A 0.48 kg drum-shaped terrain radar hangs under a 25 mm round crossbar between the rear legs of a spraying drone; one end is screwed to another bracket, and this part supports the free end. The radar's axis runs parallel to the bar, 73 mm below it, and its end face has a central bore 8.1 mm across and 9 mm deep; 5 mm inward from that face, the bar has a 4.5 mm cross hole, square to the line joining the two axes. Allow for a 10 g landing, daily hosing and crop chemicals, and for small errors in the radar's length; 3,000 a year.

Half the radar at 10 g is 0.48 × 98.1 / 2 = 24 N, so stiffness and easy fitting matter more than strength. One aluminium die casting combines collar, arm and pin, with only the cross hole left to drill.

The collar is 21 mm long and slides over the bar. Its bore tapers from 25.2 to 26.1 mm, which lets the core draw. Flat seats on both sides take the head and nut of an M4 cross screw, which stops the bracket from turning or sliding.

The arm is a 5 mm plate, narrowing from 24 mm to 18 mm. Under 24 N fore and aft it sees about 3 MPa below the collar.

The pin is 8 mm at its root, tapered for draft and 7 mm long. In a 9 mm deep bore it never touches bottom, and it still holds a radar that is a millimetre or two short. The plate lies against the radar's end face, so a long radar has only the play of the M4 screw in its 4.5 mm holes.

The model, in CadQuery:

```python
"""Radar shaft bracket."""

import math
import cadquery as cq

BAR_D = 25
DRUM_DROP = 73
CLEAR = {3: 3.4, 4: 4.5, 5: 5.5, 6: 6.6}  # clearance holes

DRUM_PLATE, EYE_SEAT = 5, 17.5
HEIGHT = DRUM_PLATE + 16

DRUM_ARM = (
    cq.Sketch()
    .polygon([(-12, 0), (-9, -DRUM_DROP - 9), (9, -DRUM_DROP - 9), (12, 0), (-12, 0)])
    .vertices("<Y")
    .fillet(8.5)
)
SEATS = cq.Sketch().rect(2 * EYE_SEAT, 10).vertices().fillet(1)

# z runs along the crossbar, away from the plate; the radar's axis lies below.
base = cq.Workplane("XY", origin=(0, 0, -DRUM_PLATE))

foot = base.placeSketch(DRUM_ARM).extrude(DRUM_PLATE, taper=1.5)
sleeve = base.circle((BAR_D + 9) / 2).extrude(HEIGHT, taper=1.5)
seats = base.placeSketch(SEATS).extrude(DRUM_PLATE + 12, taper=1)  # seats for the cross screw
bore = base.circle((BAR_D + 0.2) / 2 + HEIGHT * math.tan(math.radians(1.2))).extrude(HEIGHT, taper=1.2)
boss = cq.Workplane("XY", origin=(0, -DRUM_DROP, 0)).circle(8 / 2).extrude(7, taper=2)
eye_hole = cq.Workplane("YZ", origin=(-18, 0, 5)).circle(CLEAR[4] / 2).extrude(37)

result = foot.union(sleeve).union(seats).cut(bore).union(boss).cut(eye_hole)
```
